- Inner leaf of a two-leaf clip that grips one blade of an NH00 fuse and leads its current to a bolted terminal.
- Datum: top of the moulded seat, the blade's midplane, and the fuse's middle for distances along it.
- Blade: 6 mm thick, from 21 to 36 mm high, ending 39.25 mm from the fuse's middle. It is pushed in from above. The jaws start at 28.25 mm, as IEC 60269 sets.
- Outer leaf: its foot lies underneath, with its top at 0.76 mm. Its inner faces are 24.6 mm apart near the foot and 7.1 mm at the jaws; its lower bends have an inside radius of 2.3 mm.
- Fixings through both leaves: a 4.2 mm screw at 22 mm and the M8 terminal bolt at 50 mm.
- A separate steel spring and the leaves' own set together press each jaw on the blade with 120 N. With the blade out, they close the jaws to 3.4 mm apart.
- Current: 72 A continuous, shared by the two leaves.
- Air up to 55 °C. 48 per cabinet, 28,800 a year.

Each leaf carries 36 A and must open for the blade again and again without staying open. For the same opening, bending stress rises with thickness, so two leaves of 0.76 mm see half the stress of a single one of 1.52 mm.

The jaws are 12 mm long, which gives 2 × 12 × 0.76 = 18.2 mm² and 36 / 18.2 = 2.0 A/mm². The foot is 20 mm wide and carries 2.4 A/mm². Jaws and terminal are one piece, so no extra joint heats up between them.

CuCr1Zr keeps its spring when warm, where plain copper would slowly relax, and still conducts well. Silver keeps the sliding contact's resistance low. The quantity justifies a stamping tool.

With upright sides the jaws would be 5.6 mm apart. This is almost the leaf's shape on the blade, which would open each side by only 0.2 mm. So each side is formed 1.5° further in, which is 27.4 × tan 1.5° = 0.7 mm at the jaw: the free leaf's gap is 4.2 mm, and the blade opens each side by 0.9 mm. The outer leaf needs the same set, or it would stand 0.7 mm off this one at the jaws; this is asked of its designer. The jaws' upper edges flare to a mouth of about 7.9 mm on the free leaf; with the blade out and the jaws 3.4 mm apart, just under 7 mm of it is left to guide the blade in. The lower bends have an inside radius of 1.52 mm, which makes 2.3 mm outside and lets the leaf nest in the outer one.

The part in build123d (millimetres):

```python
"""Fuse clip."""

import math
from build123d import *

CLEAR = {3: 3.4, 4: 4.5, 5: 5.5, 6: 6.6, 8: 9, 10: 11, 12: 13.5}  # clearance holes
BLADE_H = 15
CLIP_GAP, FUSE_TERMINAL = 56.5, 50  # IEC 60269 NH00 base
LEAF_T, CLIP_W, CLIP_L, CLIP_SCREW, BLADE_UP = 0.76, 20, 12, 22, 21
CLIP_T = 2 * LEAF_T  # two leaves, so that the copper bends to no more than 160 MPa
JAW_Y = (CLIP_GAP / 2, CLIP_GAP / 2 + CLIP_L)
CLIP_FOOT = (CLIP_SCREW - 5, FUSE_TERMINAL + 9.5)
JAW_OPEN = 5.6  # before the set
LEAF_SET = 1.5  # degrees that each side is formed further in: 4.2 open when free
ADD, CUT = Mode.ADD, Mode.SUBTRACT
X, Y, Z = Vector(1, 0, 0), Vector(0, 1, 0), Vector(0, 0, 1)


def across(axis, at):
    """The sketch plane square to an axis; its coordinates are (y, z), (x, z) or (x, y)."""
    return {"X": Plane.YZ.offset(at), "Y": Plane.XZ.offset(-at), "Z": Plane.XY.offset(at)}[axis]


def push(sketch, axis, start, end, mode=ADD, taper=0):
    """Extrudes a sketch from start to end; a positive taper narrows it on the way."""
    way = {"X": X, "Y": Y, "Z": Z}[axis] * math.copysign(1, end - start)
    extrude([f if f.normal_at().dot(way) > 0 else -f for f in sketch.faces()], abs(end - start), dir=way, taper=taper, mode=mode)


def rounds(points, d, start, end, axis="Z", mode=ADD, taper=0):
    with BuildSketch(across(axis, start)) as circles:
        with Locations(*points):
            Circle(d / 2)
    push(circles.sketch, axis, start, end, mode, taper)


def holes(points, d, start, end, axis="Z", taper=0):
    rounds(points, d, start, end, axis, CUT, taper)


def pads(points, w, h, start, end, axis="Z", mode=ADD, r=0, taper=0):
    with BuildSketch(across(axis, start)) as shapes:
        with Locations(*points):
            RectangleRounded(w, h, r) if r else Rectangle(w, h)
    push(shapes.sketch, axis, start, end, mode, taper)


def outline(plane, corners):
    """A closed sketch through corners (u, v) or (u, v, radius)."""
    with BuildSketch(plane) as shape:
        Polygon(*[c[:2] for c in corners], align=None)
        for u, v, r in (c for c in corners if len(c) > 2):
            fillet(shape.vertices().sort_by_distance((u, v, 0))[0], r)
    return shape.sketch


def prism(corners, start, end, axis="Z", mode=ADD):
    push(outline(across(axis, start), corners), axis, start, end, mode)


def strip(path, t, start, end, axis, r=None):
    """A bent strip whose middle line runs through path; r is the inside radius."""
    r, points, sides = r or t, [Vector(p) for p in path], ([], [])
    ways = [(b - a).normalized() for a, b in zip(points, points[1:])]
    for p, u, v in zip(points, ways[:1] + ways, ways + ways[-1:]):
        mitre, turn = Z.cross(u + v) * (t / 2 / (1 + u.dot(v))), u.cross(v).Z
        for s, side in zip((1, -1), sides):
            q = p + mitre * s
            side.append((q.X, q.Y, r if turn * s > 0 else r + t) if abs(turn) > 1e-6 else (q.X, q.Y))
    prism(sides[1] + sides[0][::-1], start, end, axis)


def lyre(half, t, r):
    strip([(-x, z) for x, z in half[::-1]] + half, t, *JAW_Y, "Y", r)


layer = 1

t, top, knee, (near, far) = LEAF_T, BLADE_UP + BLADE_H, 0.3 * layer, CLIP_FOOT
side = CLIP_W / 2 + (3.5 - layer) * t * math.tan(math.radians(45 + LEAF_SET / 2))  # the lower bend starts at the foot's edge
jaw, low = JAW_OPEN / 2 + (1.5 - layer) * t, layer * t
root = (side, low + t / 2)
half = [root, (side, 9 - knee), (jaw, BLADE_UP + 2 - knee), (jaw, top - 4 + knee), (jaw + 2, top - 0.6 + knee)]
half = [tuple((Vector(p) - root).rotate(Axis.Z, LEAF_SET) + root)[:2] for p in half]  # leans the side in by its set
with BuildPart() as clip:
    lyre(half, t, (3 - layer) * t)
    pads([(0, (near + far) / 2)], CLIP_W, far - near, low, low + t, r=2)
    holes([(0, CLIP_SCREW)], CLEAR[4], 0, CLIP_T)
    holes([(0, FUSE_TERMINAL)], 8.4, 0, CLIP_T)

result = clip.part
```
